Two status lamps sit side by side on a board at the back of a fan unit, and their light has to show at its face. With x right of centre, y behind the face and z above the underside, in mm, the lamps shine left from just beyond x 0, at y 70.8, z 10.4, through an arch 5.0 wide over a ledge at z 9.0; the face has a 2.2 hole at x −18, z 4.8, and between them a fan with a free 3.5 hole on that same line fills y 11 to 39. The part, 100,000 a year, must hold itself without tools, using a window in the 0.8 thick left wall (inner side x −22.2; y 39 to 42.7, z 3.2 to 11.5).

The fan's free hole is the straight way forward, so a single rod can do the job: clear PC V0, moulded in two polished halves that part along its middle line.

- The rod is 2.8 mm thick, which leaves 0.35 mm all round in the hole. It narrows evenly to a 2 mm lens, as a step would spill light, and stands 0.4 mm out of the face.
- Behind the fan it climbs 5.6 mm in two arcs and turns right with an 8 mm radius. No bend is tighter than that, so little light leaks.
- The inlet widens to 4.8 mm to take in both lamps, and its end is flat.
- A 1.3 mm snap arm runs forward beside the rod. Its end bears on the fan and its barb catches in the wall's window. Passing the wall bends it by 0.8 mm: 1.5 × 1.3 × 0.8 / 11.5² = 1.2% strain.

The part in FreeCAD (millimetres):

```python
"""Light pipe."""

import FreeCAD as App
import Part
from FreeCAD import Vector

FAN = 40
FAN_DEPTH = 28
FAN_PITCH = 32
WIDTH = 46
T = 0.8
SIDE, INNER, MID = WIDTH / 2, WIDTH / 2 - T, T + FAN / 2  # MID is the height of the fan's axis
FAN_X, FAN_FRONT = -2, 11
FAN_REAR, FAN_XS, FAN_ZS = FAN_FRONT + FAN_DEPTH, (FAN_X - FAN_PITCH / 2, FAN_X + FAN_PITCH / 2), (MID - FAN_PITCH / 2, MID + FAN_PITCH / 2)
SLACK = 0.4
DECK_TOP = 6.8
LEFT_SLOT = (FAN_REAR, 42.7, 3.2, 11.5)
BOARD_X, BOARD_Y, BOARD_Z, BOARD_T = 6.5, 65.5, DECK_TOP + 1.6, 1.6
BOARD_TOP = BOARD_Z + BOARD_T
FLOAT = 0.4
BOARD_W = 12
LAMP_Y = 5.3
CHANNEL = BOARD_W + 2 * FLOAT
SNAP = 0.8
PIPE_X = FAN_XS[0]
PIPE_Z = FAN_ZS[0]
LENS_D = 2
PIPE_D, PIPE_RISE, PIPE_HIGH, PIPE_TURN, PIPE_ARM, PIPE_PLAY = 2.8, (41, 53.5), BOARD_TOP + 0.4, 8, 1.3, 0.1
PIPE_MOUTH, MOUTH_L = 4.8, 3.5  # its inlet widens to take in both lamps
PIPE_Y, PIPE_END = BOARD_Y + LAMP_Y, BOARD_X - CHANNEL / 2 - PIPE_PLAY


def arc(start, end, centre):
    """The shorter arc from start to end about centre."""
    outward = ((start + end) * 0.5 - centre).normalize()
    return Part.Arc(start, centre + outward * (start - centre).Length, end).toShape()


def pipe_rise(x, drop=0):
    """The pipe's middle line in y and z from the fan's inlet face to its turn, lowered by drop."""
    (y0, y1), low, high = PIPE_RISE, PIPE_Z - drop, PIPE_HIGH - drop
    run, rise = (y1 - y0) / 2, (high - low) / 2
    radius = (run**2 + rise**2) / (2 * rise)
    foot, top = Vector(x, y0, low), Vector(x, y1, high)
    middle = (foot + top) * 0.5
    return [
        Part.LineSegment(Vector(x, FAN_FRONT, low), foot).toShape(),
        arc(foot, middle, Vector(x, y0, low + radius)),
        arc(middle, top, Vector(x, y1, high - radius)),
        Part.LineSegment(top, Vector(x, PIPE_Y - PIPE_TURN, high)).toShape(),
    ]


wall, (front, rear, bottom, _) = 0.1 - INNER, LEFT_SLOT
half, catch = PIPE_Z - bottom - SLACK, rear - SLACK
root = PIPE_RISE[1]

# A snap arm follows the rise; its end bears on the fan and its barb catches in the left wall
outer = Part.makePolygon([
    Vector(wall + PIPE_ARM, root - 0.5, 0),
    Vector(wall + PIPE_ARM, front, 0),
    Vector(wall, front, 0),
    Vector(wall, front + SLACK, 0),
    Vector(-INNER - SNAP, catch - 0.6, 0),
    Vector(-INNER - SNAP, catch, 0),
    Vector(wall, catch, 0),
    Vector(wall, root + 2 - 1, 0),
])
foot = Part.makePolygon([
    Vector(wall + 1, root + 2, 0),
    Vector(PIPE_X, root + 2, 0),
    Vector(PIPE_X, root, 0),
    Vector(wall + PIPE_ARM + 0.5, root, 0),
])
outline = Part.Wire(
    outer.Edges
    + [arc(Vector(wall, root + 1, 0), Vector(wall + 1, root + 2, 0), Vector(wall + 1, root + 1, 0))]
    + foot.Edges
    + [arc(
        Vector(wall + PIPE_ARM + 0.5, root, 0),
        Vector(wall + PIPE_ARM, root - 0.5, 0),
        Vector(wall + PIPE_ARM + 0.5, root - 0.5, 0),
    )]
)
plan = Part.Face(outline).extrude(Vector(0, 0, MID))

turn_y = PIPE_Y - PIPE_TURN
band = Part.Wire(
    pipe_rise(0, -half)
    + [Part.LineSegment(Vector(0, turn_y, PIPE_HIGH + half), Vector(0, turn_y, PIPE_HIGH - half)).toShape()]
    + pipe_rise(0, half)[::-1]
    + [Part.LineSegment(Vector(0, FAN_FRONT, PIPE_Z - half), Vector(0, FAN_FRONT, PIPE_Z + half)).toShape()]
)
arm = Part.Face(band).extrude(Vector(-SIDE, 0, 0)).common(plan)

# The turn leaves the plane of the rise, towards +x
turn = arc(
    Vector(PIPE_X, turn_y, PIPE_HIGH),
    Vector(PIPE_X + PIPE_TURN, PIPE_Y, PIPE_HIGH),
    Vector(PIPE_X + PIPE_TURN, turn_y, PIPE_HIGH),
)
path = Part.Wire(pipe_rise(PIPE_X) + [turn])
section = Part.Wire(Part.makeCircle(PIPE_D / 2, Vector(PIPE_X, FAN_FRONT, PIPE_Z), Vector(0, 1, 0)))
pipe = path.makePipeShell([section], True, False)

# The flare and the mouth are drawn along z, then laid along x with their width along y
flare_l = PIPE_END - MOUTH_L - PIPE_X - PIPE_TURN
throat = Part.Wire(Part.makeCircle(PIPE_D / 2))
inlet = Part.Wire(Part.Ellipse(Vector(0, 0, flare_l), PIPE_MOUTH / 2, PIPE_D / 2).toShape())
along_x = App.Placement(Vector(PIPE_X + PIPE_TURN, PIPE_Y, PIPE_HIGH), App.Rotation(Vector(1, 1, 1), 120))
flare = Part.makeLoft([throat, inlet], True)
flare.Placement = along_x
mouth = Part.Face(inlet).extrude(Vector(0, 0, MOUTH_L))
mouth.Placement = along_x

# It tapers to the lens, so that no step spills the light
lens = Part.makeCylinder(LENS_D / 2, T + SLACK, Vector(PIPE_X, -SLACK, PIPE_Z), Vector(0, 1, 0))
taper = Part.makeCone(LENS_D / 2, PIPE_D / 2, FAN_FRONT - T, Vector(PIPE_X, T, PIPE_Z), Vector(0, 1, 0))

result = pipe.fuse(flare).fuse(mouth).fuse(lens.fuse(taper)).fuse(arm).removeSplitter()
Part.show(result)
```
